- Upright wall of a vessel that parts dirty water and paint chips from suction air.
- It hangs through a 572 mm round hole in a roof. Heights run down from its top edge, which carries a flat stainless flange; a flat stainless floor closes it below.
- A chip basket, 548 across, stands on the floor and must lift out through the top.
- A level switch's tip hangs 466 down. After the drain pump stops, the space below the tip must take 94 l/min of water for at least one minute.
- Air flow is 900 m3/h, and should rise at little more than 1 m/s.
- If the suction hose blocks, the wall must stand a full vacuum.
- Other equipment begins 1,180 down; leave 150 for the drain under the floor.
- Salt water and abrasive chips, always wet. Twelve a year.

Always wet with salt water and scratched by chips, a painted wall would soon rust, so this is stainless. The common grade, 304, pits in salt water, soonest under chips that settle at the foot, and a pit can go through the 3 mm wall. I therefore choose 316L sheet, welded with 316L filler. It resists pitting better but isn't proof against it, so it still wants a rinse with fresh water after work. The floor, its drain stub and the chip basket stand in the same water, and the flange is splashed with it: I ask their designers for 316L too, in the thickness they have. At twelve a year the shell is a sheet rolled into a cylinder, with one straight seam. The roll leaves the seam 1 mm open as a root gap.

The basket and the roof's hole nearly fix the diameter. At 560 outside and 3 thick, the basket has 3 mm of play all round and the roof 6. Air then rises through 0.241 m2 at 1.04 m/s.

One minute of water is 94 l, or 390 mm of height below the switch's tip. I make the shell 960 long, which leaves 494 mm: 119 l, or 76 seconds.

Outside pressure tries to buckle the wall. For a cylinder with stiff ends, 2.6 E (t/D)^2.5 / (L/D) gives about 0.6 MPa, six times a full vacuum. The shell therefore needs no rings, which would catch chips.

The part in CadQuery (millimetres):

```python
"""Separator shell."""

import math
import cadquery as cq

SKIN = 3  # stainless sheet 316L
SEPARATOR_D = 560
SEPARATOR_H = 960

d = SEPARATOR_D
t = SKIN
z0 = -SEPARATOR_H
z1 = 0

gap = math.degrees(2 / d)
shell = (
    cq.Workplane("XZ")
    .moveTo(d / 2 - t, z0)
    .rect(t, z1 - z0, centered=False)
    .revolve(360 - gap, (0, 0, 0), (0, 1, 0))
    .rotate((0, 0, 0), (0, 0, 1), gap / 2 - 90)
)

result = shell
```
